Posts hold the floor and roof plates of a small quadcopter apart at nose and tail.

- Plate faces 25 mm apart.
- An M3 screw enters from each end, 5.5 mm deep from below and 5.3 mm from above.
- At the nose, a camera plate passes 3.45 mm from the post's axis.
- At the tail, soft rubbery sleeves are pushed down over the post from above. Their bores are 5.8 mm and should be stretched slightly, and they must not creep up again. Three sit on each post, one above the other, and fill it from floor to roof. The middle one has three ribs inside, 4.4 mm across, from 4.2 to 20.8 mm above the floor.
- During assembly the posts are held by hand on the floor plate while their lower screws are driven up from below.
- The roof carries a battery that presses with 20 N, shared among eight posts. Crashes add sideways knocks.
- Every gram counts.
- 12,000 a year.

A round post with a thread in each end is a bar-turning job, and 6061 aluminium keeps it light. It is anodised.

The ends are 6 mm across. That stretches the 5.8 mm sleeves by 0.2 mm and leaves 0.45 mm to the camera plate. They are knurled over 4.2 mm, so fingers can keep the post from turning while its screw is driven.

Between the knurls I turn it down to 4.6 mm. This saves mass and gives the middle sleeve's ribs a waist to close on, stretched by 0.2 mm, so it can't creep up and keeps the lowest sleeve down. The top one is shut in under the roof. The waist still leaves 0.8 mm of wall round the M3 thread.

The thread is 8.5 mm long at each end, more than either screw needs. The drill goes 10 mm deep, so 5 mm in the middle stays solid. The end edges have 0.3 mm chamfers, which help the sleeves to start.

The model, in build123d:

```python
"""Long standoff."""

from build123d import *

LONG_POST = 25
UNDERSIDE = Plane.XY.rotated((180, 0, 0))
M3 = 3
POST_D, WAIST_D, KNURL_L, POST_CHAMFER = 6, 4.6, 4.2, 0.3   # diamond knurl on both ends
TAP_DRILL_L = 10
length = LONG_POST

r, waist, slope = POST_D / 2, WAIST_D / 2, (POST_D - WAIST_D) / 2
end = [(0, 0), (r - POST_CHAMFER, 0), (r, POST_CHAMFER), (r, KNURL_L), (waist, KNURL_L + slope)]
with BuildPart() as post:
    with BuildSketch(Plane.XZ):
        Polygon(*end, *[(x, length - z) for x, z in reversed(end)], align=None)
    revolve(axis=Axis.Z)
    with Locations(Plane.XY.offset(length), UNDERSIDE):
        Hole(M3 / 2, TAP_DRILL_L)

result = post.part
```
